- One side of a free-rolling front wheel for a robotic mower. Two sides, joined at the wheel's middle plane, make one wheel; two wheels per mower, 120,000 sides a year.
- The axle is an 8 mm bar, 45 mm above the ground.
- Each side holds a ball bearing of 8 × 22 × 7 mm, between 9 and 16 mm from the middle plane.
- Outside one bearing a 12 mm cross pin holds the wheel; outside the other, a 12 mm washer and a screw head reach 20.6 mm from the middle plane.
- The bar bends down beside the wheel, its near face 28 mm from the middle plane.
- Worst load on the wheel: 110 N. It runs on soft turf, which it should not cut, and through wet clippings.

Soft turf asks for width, and the bar allows 28 mm a side. I use 24 mm, which makes a 48 mm wheel with 4 mm of clearance. The tread is crowned, about 7 mm lower at its edge, so that the wheel doesn't cut in when it swivels.

A solid wheel this size would sink and warp in moulding, so each side is a 3 mm PA6 shell, open at the middle plane, with six 2.2 mm ribs between hub and rim. The bearing seat is 21.94 mm for a press fit when new, with a shoulder at 9 mm. Damp PA6 grows by about 0.6%, or 0.13 mm here, which leaves the bearing some 0.07 mm loose; the shoulder, and the pin or the washer, still keep it in. Outside it, a 23 mm bore hides the pin or the screw head.

Both sides come from one mould. Half of the rim carries a 1.5 mm lip and the other half a matching rebate, so two equal pieces turned face to face locate each other. They are welded ultrasonically, to shut the clippings out. Flat rims alone can't be relied on to weld: the lip has 0.05 mm of play, so nothing would start the melt. The half of the rim with the lip therefore has a pointed ridge, 0.5 mm high and 60° at its tip, along the middle of the 1.7 mm flat outside the lip and through a full 180°. It melts onto the plain half of the other side, and the two ridges together close the ring. A ridge is 0.58 mm wide at its foot, so its section is 0.14 mm², enough for a film 0.08 mm thick over the whole flat. The sides must be welded dry, before the PA6 takes up water.

The part in build123d (millimetres):

```python
"""Caster half."""

import math
from build123d import *

DRAFT = 1
CASTER_R = 45
CASTER_W = 48
CASTER_CROWN = 7
CASTER_WALL = 3
BEARING_D = 22
BEARING_W = 7
AXLE_BEARING = 9
UP = Vector(0, 0, 1)


def tan(degrees):
    return math.tan(math.radians(degrees))


def polar(r, degrees, centre=(0, 0)):
    return centre[0] + r * math.cos(math.radians(degrees)), centre[1] + r * math.sin(math.radians(degrees))


def oblong(width, length, r=0, at=(0, 0)):
    return [(at[0] + i * width / 2, at[1] + j * length / 2, r) for i, j in ((1, -1), (1, 1), (-1, 1), (-1, -1))]


def moved(a, b, c, by):
    """The corner b (x, y, radius) between a and c, moved to the right of its way."""
    u, v = (Vector(q[0] - p[0], q[1] - p[1]).normalized() for p, q in ((a, b), (b, c)))
    p = Vector(*b[:2]) + (u + v).cross(UP) * (by / (1 + u.dot(v)))
    return p.X, p.Y, b[2] and max(b[2] + by * math.copysign(1, u.cross(v).Z), 0.3)


def grown(corners, by):
    """An outline, given anticlockwise, moved outward."""
    return [moved(a, b, c, by) for a, b, c in zip(corners[-1:] + corners[:-1], corners, corners[1:] + corners[:1])]


def outline(corners, z=0.0):
    """The wire through corners (x, y, radius)."""
    edges, turns = [], []
    for a, b, c in zip(corners[-1:] + corners[:-1], corners, corners[1:] + corners[:1]):
        p = Vector(*b[:2], z)
        u, v = ((Vector(*q[:2], z) - p).normalized() for q in (a, c))
        r, half = b[2] if len(b) > 2 else 0, math.radians(u.get_angle(v)) / 2
        turns.append((p + u * (r / math.tan(half)), p + (u + v).normalized() * (r / math.sin(half) - r), p + v * (r / math.tan(half))) if r else (p,))
    for turn, following in zip(turns, turns[1:] + turns[:1]):
        edges += [Edge.make_three_point_arc(*turn)] if len(turn) == 3 else []
        edges.append(Edge.make_line(turn[-1], following[0]))
    return Wire(edges)


def slab(corners, z0, z1, grow=0.0, draft=DRAFT):
    """An outline at z0, drawn to z1 and narrowing on the way."""
    if not draft:
        return Solid.extrude(Face(outline(grown(corners, grow), z0)), (0, 0, z1 - z0))
    return Solid.make_loft([outline(grown(corners, grow), z0), outline(grown(corners, grow - abs(z1 - z0) * tan(draft)), z1)], ruled=True)


def rib(a, b, z0, z1, t=2.0):
    """A rib from a to b in plan, t thick at its root z0."""
    way = math.degrees(math.atan2(b[1] - a[1], b[0] - a[0]))
    return Pos((a[0] + b[0]) / 2, (a[1] + b[1]) / 2) * Rot(Z=way) * slab(oblong(math.dist(a, b), t), z0, z1, draft=0.7)


def profile(corners):
    """A half section (r, z, radius), to be revolved about z."""
    return Plane.XZ * Face(outline(corners))


def turned(corners):
    return Solid.revolve(profile(corners), 360, Axis.Z)


def caster_skin(depth):
    """Half the wheel's outline, from its middle plane to the axle."""
    half, r = CASTER_W / 2 - depth, CASTER_R - depth
    return [(r, 0, 0), (r - 0.2, 9, 34 - depth), (r - CASTER_CROWN + 0.4 * depth, half, 5 - depth), (0, half, 0)]


half, seat, step = CASTER_W / 2, BEARING_D / 2 - 0.03, CASTER_R - CASTER_WALL
with BuildPart() as shell:
    revolve(profile([(0, 0), *caster_skin(0)]), Axis.Z)
    revolve(profile([(13.6, 0), *caster_skin(CASTER_WALL)[:-1], (14, half - CASTER_WALL)]), Axis.Z, mode=Mode.SUBTRACT)
    ribs = [rib(polar(13, a), polar(CASTER_R, a), half, 0.3, 2.2) for a in range(30, 360, 60)]
    add(Compound(ribs) & turned([(0, 0), *caster_skin(1.5)]))
    revolve(profile([(0, 0), (9.8, 0), (10, AXLE_BEARING), (seat, AXLE_BEARING), (seat, AXLE_BEARING + BEARING_W), (11.3, AXLE_BEARING + BEARING_W + 0.6),
                     (11.5, half), (0, half)]), Axis.Z, mode=Mode.SUBTRACT)
    # a lip round half of the rim enters a rebate in the other shell
    revolve(Rot(Z=5) * profile([(step + 0.1, -1.5), (step + 1.1, -1.5), (step + 1.25, 0), (step, 0)]), Axis.Z, 170)
    revolve(Rot(Z=184) * profile([(step - 0.3, 0), (step + 1.3, 0), (step + 1.15, 1.7), (step - 0.2, 1.7)]), Axis.Z, 172, mode=Mode.SUBTRACT)
    # a pointed ridge on the flat outside the lip starts the weld; the other shell's ridge closes the ring
    ridge_r, ridge_h = (step + 1.3 + CASTER_R) / 2, 0.5
    revolve(profile([(ridge_r, -ridge_h), (ridge_r + ridge_h * tan(30), 0), (ridge_r - ridge_h * tan(30), 0)]), Axis.Z, 180)

result = shell.part
```
